Between the wallet clasp and its swivel ring there's a small joint piece, 150 a year. It has to turn in the ring without limit and let the clasp rock at least 10 degrees fore and aft.

Heights are from the top face of the ring's collar, on the swivel axis. Below it: the collar, 5 mm high with a 4.5 mm bore, then a cap 2 mm thick with a 3.2 mm hole countersunk to 4.6 mm at 90 degrees. The cap must end up fixed to your part and carry the ring, with no more than 0.5 mm end play.

Above it: the clasp's fork, with a gap 8.9 mm wide and a flat roof at 6.7 mm, 5.6 mm deep fore and aft. A 2 mm pin crosses the gap at 4.2 mm.

A snag pulls 200 N straight through.

Everything but the cross hole is round about one axis, so I turn it from nickel silver rod, with journal, shoulder and tenon in one chucking to keep them true.

The head is 8.6 mm across, which leaves 0.15 mm on each side in the fork. It ends at 6.2 mm, half a millimetre below the roof, and its top edge is rounded by 1.8 mm. Together these let it rock about 12 degrees before it touches. The cross hole is 2.15 mm, so the pin turns in it. At 200 N the pin presses with 200 / (2 × 8.6) = 12 MPa.

A 6.5 mm neck ends in a shoulder 0.3 mm above the collar, and that sets the end play. Below it, the 4.3 mm journal runs in the 4.5 mm bore. The 3.15 mm tenon is headed cold into the cap's countersink, so no solder comes near the bearing. It carries 26 MPa.

The part in CadQuery (millimetres):

```python
"""Knuckle. Along z, with z = 0 at the collar's top face."""

import cadquery as cq

COLLAR_H = 5
CAP_H = 2
JOURNAL_D, TENON_D, TENON_HEAD = 4.5, 3.2, 4.6  # holes in collar and cap, and the cap's countersink
JOURNAL_PLAY, TENON_PLAY, END_PLAY = 0.2, 0.05, 0.3
NECK_D = 6.5
PIN_BORE = 2.15
KNUCKLE_D, KNUCKLE_FOOT, KNUCKLE_TOP, KNUCKLE_R = 8.6, 0.9, 6.2, (0.8, 1.8)
KNUCKLE_AT = 4.2


def tenon_length():
    """Before it is headed, the tenon is longer by the metal that fills the cap's countersink."""
    tenon, head = (TENON_D - TENON_PLAY) / 2, TENON_HEAD / 2
    return round(CAP_H + (head - tenon) ** 2 * (head + 2 * tenon) / (3 * tenon ** 2), 1)


def stem(headed):
    """Along z. It turns in the eye's collar; its shoulder sets the end play, and its tenon is headed cold in the cap."""
    journal, tenon, end = (JOURNAL_D - JOURNAL_PLAY) / 2, (TENON_D - TENON_PLAY) / 2, -COLLAR_H - (CAP_H if headed else tenon_length())
    tip = [(tenon, end + TENON_HEAD / 2 - tenon), (TENON_HEAD / 2, end)] if headed else [(tenon, end)]
    return (
        cq.Workplane("XZ")
        .polyline([(0, END_PLAY), (journal, END_PLAY), (journal, -COLLAR_H), (tenon, -COLLAR_H), *tip, (0, end)])
        .close()
        .revolve(360, (0, 0, 0), (0, 1, 0))
    )


headed = True

neck = cq.Workplane("XY", origin=(0, 0, END_PLAY)).circle(NECK_D / 2).extrude(KNUCKLE_FOOT - END_PLAY)
pin = cq.Workplane("YZ", origin=(0, 0, KNUCKLE_AT)).circle(PIN_BORE / 2).extrude(KNUCKLE_D, both=True)

knuckle = (
    cq.Workplane("XY", origin=(0, 0, KNUCKLE_FOOT))
    .circle(KNUCKLE_D / 2)
    .extrude(KNUCKLE_TOP - KNUCKLE_FOOT)
    .faces(">Z").edges().fillet(KNUCKLE_R[1])
    .faces("<Z").edges().fillet(KNUCKLE_R[0])
    .union(neck)
    .union(stem(headed))
    .cut(pin)
)

result = knuckle
```
